- Holds a track roller at its distance from a mounting plate and lets a fitter press the roller against its shaft, to take up the width tolerance of an extrusion.
- Plate: 10 or 12 mm thick, with a 14 mm bore.
- Shaft: 10 mm, its centre line 34 mm from the plate's face.
- Roller: 8 mm bore, 14 mm wide, inner ring 13.5 mm across; its seals lie 0.5 mm below the ring's face. An M8 bolt runs through roller and plate; behind the plate its nut bears on a washer 21 mm across and 4 mm thick, which spans the bore.
- Adjustment: at least 1 mm to and from the shaft, with the roller in place, using an ordinary spanner.
- Load at the roller: 700 N away from the shaft, or 330 N along the bolt.
- Dust, and cold down to -20 °C.
- 1,500 a year.

Half the roller's width is 7 mm, so the spacer must be 27 mm long to bring the roller onto a shaft 34 mm from the plate.

It starts as hexagon bar of free-cutting steel, 20 mm across flats. The first 14 mm stay hexagonal for the spanner; the rest is turned. A spigot of nearly 14 mm turns in the plate's bore, and the 8.1 mm bolt hole is drilled 1.5 mm off its axis. Turning the hexagon therefore shifts the roller up to 1.5 mm either way. It is zinc plated.

The spigot is 8 mm long, shorter than either plate is thick, so that tightening the bolt locks the setting. The 700 N bend the joint with 700 x 34 = 24 N m; under some 15 kN of bolt force that shifts the pressure by 1.6 mm. The bolt itself stands up to 1.5 mm off the middle of the hexagon's seat, so the pressure centres at most 3.1 mm from it; the seat would start to open at some 3.5 mm, so it stays closed.

The 13 mm nose bears on the inner ring. Being off centre, it reaches over the recessed seal without touching it, and its thinnest wall is 0.95 mm.

The part in CadQuery (millimetres):

```python
"""Eccentric spacer."""

import math

import cadquery as cq

LEAD_IN = 0.5
ROLLER_RACE = 13.5
SPACER_AF, SPACER_HEX_L, SPACER_D, SPACER_L, SPACER_SPIGOT, SPACER_BORE = 20, 14, 16, 27, (14, 8), 8.1
ECCENTRIC = 1.5  # takes up the width tolerance of the extrusions

SPIGOT_R = SPACER_SPIGOT[0] / 2 - 0.02
SPACER_NOSE = (ROLLER_RACE / 2 - 0.25, 2)

result = (
    cq.Workplane("XY")
    .polygon(6, SPACER_AF / math.cos(math.pi / 6))
    .extrude(SPACER_HEX_L)
    .faces(">Z")
    .workplane()
    .circle(SPACER_D / 2)
    .extrude(SPACER_L - SPACER_NOSE[1] - SPACER_HEX_L)
    .faces(">Z")
    .workplane()
    .circle(SPACER_NOSE[0])
    .extrude(SPACER_NOSE[1])
    .faces("<Z")
    .workplane()
    .circle(SPIGOT_R)
    .extrude(SPACER_SPIGOT[1])
    .faces("<Z")
    .edges()
    .chamfer(LEAD_IN)
    .faces(">Z")
    .workplane()
    .pushPoints([(-ECCENTRIC, 0)])
    .hole(SPACER_BORE)
)
```
